The hollow arm of a folding drone is open below, and this piece closes it, clamps the foot against 10 N landings and gives the hinge's click its counterpart. From the hinge's axis, x toward the rotor, heights in mm from the ground, the arm, with walls 1.1 thick, has its rim at z 17, 19.8 wide at the hinge and narrowing by 6.4° a side to a pod 19.6 across at x 53; its hub and the bosses at x 13 and 33 end at z 17.2, two more bosses at (56.75, ±6.5) end at z 17, and the foot, 11.1 thick at z 17 with a 13.6 flange on top, comes through at x 53. Below, a fixed cup's rim at z 15.7 surrounds a post 7.1 thick, and a sprung ring there presses up two ridges with 17 to 20 N, 1.8 wide at that level and 0.55 high above it, with 40° flanks, at radii 4.1 to 5.0 and 5.2 to 5.95 on opposite sides; stops are needed at 0° and 140° for the front arms and at 140° and 255° for the rear ones, five wires rise close beside the hub, and the yearly need is 240,000.

PC-ABS suits a plate that is sprung against all its life and knocked on landing. It is moulded 1.2 thick, from z 15.8 to 17, and so clears the cup by 0.1.

Notches at 0°, 140° and 255° are cut for both ridges, 0.5 deep with matching 40° flanks. One moulding thus serves front and rear arms.

Pads 0.2 high meet the hub and the two beam bosses, so the screws pull on solid contact. The screws' heads sink 0.5 into the underside, which keeps it flush. Two tongues, 10 long, locate the plate between the arm's walls.

An 11.3 hole passes the foot with 0.1 a side, and its edge clamps the flange.

Behind the hinge a half barrel rises to z 21 with a 1 mm wall. It keeps the wires at the hub as the arm swings, and its rim is rounded where they cross it.

The part in build123d (millimetres):

```python
"""Arm cover."""

from math import cos, radians, sin, tan
from build123d import *

ARM_L = 53
FOLD_FRONT, FOLD_REAR = 140, 115
DRAFT = 1
FIT_DRAFT = 0.6
CLEAR_D = 1.9
ARM_TOP, ARM_SEAM, ARM_UNDER, ARM_WALL = 22.8, 17, 15.8, 1.1
ARM_ROOT_W = 19.8
ARM_TAPER = 6.4
BARREL_R, BARREL_TOP, BARREL_WALL = 8, 21, 1
BORE_D = 7.1
POD_D = 19.6
POD_BLEND = 1.5
FOOT_D = 10.8
WAFER_D = 3
WAFER_H = 0.5
POD_SCREW_R = 7.5
POD_SCREW_ANGLE = 60
BEAM_SCREWS, COVER_PAD_H = (13, 33), 0.2
POD_SCREWS = [(POD_SCREW_R * cos(radians(POD_SCREW_ANGLE)), way * POD_SCREW_R * sin(radians(POD_SCREW_ANGLE))) for way in (1, -1)]
ARM_SCREWS = [(u, 0) for u in BEAM_SCREWS] + [(ARM_L + u, v) for u, v in POD_SCREWS]
CUP_TOP = ARM_UNDER - 0.1
SHIM_D = 12.2
DETENT_W, DETENT_H, DETENT_FLANK, DETENT_TRACKS = 1.8, 0.55, 40, [(4.1, 5), (5.2, 5.95)]
NOTCHES = (0, FOLD_FRONT, FOLD_FRONT + FOLD_REAR)


def slope(angle):
    return tan(radians(angle))


def post(x, y, root, tip, d, draft=DRAFT):
    """An upright boss or hole, d across at its tip, that grows by the draft toward its root."""
    high, stand = abs(tip - root), Plane((x, y, root), z_dir=(0, 0, tip - root))
    return Solid.make_cone(d / 2 + high * slope(draft), d / 2, high, stand) if draft else Solid.make_cylinder(d / 2, high, stand)


def rib(x0, x1, y0, y1, root, tip, draft=DRAFT):
    """An upright rib or pocket with these edges at its tip, that grows by the draft toward its root."""
    high, more = abs(tip - root), 2 * abs(tip - root) * slope(draft)
    stand = Plane(((x0 + x1) / 2, (y0 + y1) / 2, root), x_dir=(1, 0, 0), z_dir=(0, 0, tip - root))
    return Solid.extrude_taper(Face.make_rect(abs(x1 - x0) + more, abs(y1 - y0) + more, stand), stand.z_dir * high, draft)


def arm_outline(inset, start):
    """The arm's plan from start to the pod's middle."""
    half = [ARM_ROOT_W / 2 - inset - u * slope(ARM_TAPER) for u in (start, ARM_L)]
    return [(start, -half[0]), (ARM_L, -half[1]), (ARM_L, half[1]), (start, half[0])]


def detent(angle, spare=0):
    """The shim's two ridges, or with some spare room their notches. They face each other on two tracks, so that neither drops into the other's notch."""
    with BuildPart() as ridges:
        for (inner, outer), turn in zip(DETENT_TRACKS, (angle, angle + 180)):
            with BuildSketch(Plane.YZ.rotated((0, 0, turn)).offset(inner - 2 * spare)):
                with Locations((0, CUP_TOP)):
                    Trapezoid(DETENT_W, DETENT_H + spare, DETENT_FLANK, align=(Align.CENTER, Align.MIN))
            extrude(amount=outer - inner + 4 * spare)
    return ridges.part


with BuildPart() as cover:
    with BuildSketch(Plane.XY.offset(ARM_UNDER)) as plan:
        Polygon(*arm_outline(0, 0), align=None)
        Circle(BARREL_R)
        with Locations((ARM_L, 0)):
            Circle(POD_D / 2)
        fillet(plan.vertices().filter_by_position(Axis.X, ARM_L - POD_D / 2, ARM_L - 5), POD_BLEND)
    extrude(amount=ARM_SEAM - ARM_UNDER)
    chamfer(cover.edges().group_by(Axis.Z)[0], 0.6)
    barrel = post(0, 0, ARM_SEAM, BARREL_TOP, 2 * BARREL_R - 0.3, FIT_DRAFT) - post(0, 0, BARREL_TOP, ARM_SEAM, 2 * (BARREL_R - BARREL_WALL) - 0.3, FIT_DRAFT)
    barrel = barrel.fillet(0.35, barrel.edges().group_by(Axis.Z)[-1])  # it keeps the wires at the hub, and they pass over its rim
    add(barrel & rib(-2 * BARREL_R, -0.3, -BARREL_R - 1, BARREL_R + 1, ARM_SEAM, BARREL_TOP))
    # inside and underside
    add(post(0, 0, ARM_SEAM, ARM_SEAM + COVER_PAD_H, SHIM_D + 0.6, 10))
    for side in (1, -1):  # tongues that locate it in the arm
        tongue = rib(18, 28, 0, -side * 0.9, ARM_SEAM, ARM_SEAM + 1, 10)
        add(tongue.moved(Location((0, side * (ARM_ROOT_W / 2 - ARM_WALL - 0.3), 0), (0, 0, -side * ARM_TAPER))))
    add([post(u, 0, ARM_SEAM, ARM_SEAM + COVER_PAD_H, WAFER_D + 2, 10) for u in BEAM_SCREWS])
    for u, v in ARM_SCREWS:
        add([post(u, v, ARM_UNDER, ARM_UNDER + WAFER_H, WAFER_D + 0.1), post(u, v, ARM_UNDER, ARM_TOP, CLEAR_D, 0)], mode=Mode.SUBTRACT)
    add([post(0, 0, ARM_UNDER, ARM_TOP, BORE_D, FIT_DRAFT), post(ARM_L, 0, ARM_UNDER, ARM_SEAM, FOOT_D + 0.5, 0)], mode=Mode.SUBTRACT)
    add(Solid.make_cone(BORE_D / 2 + 0.35, BORE_D / 2, 0.35, Plane.XY.offset(ARM_UNDER)), mode=Mode.SUBTRACT)
    add([detent(angle, 0.05) for angle in NOTCHES], mode=Mode.SUBTRACT)

result = cover.part
```
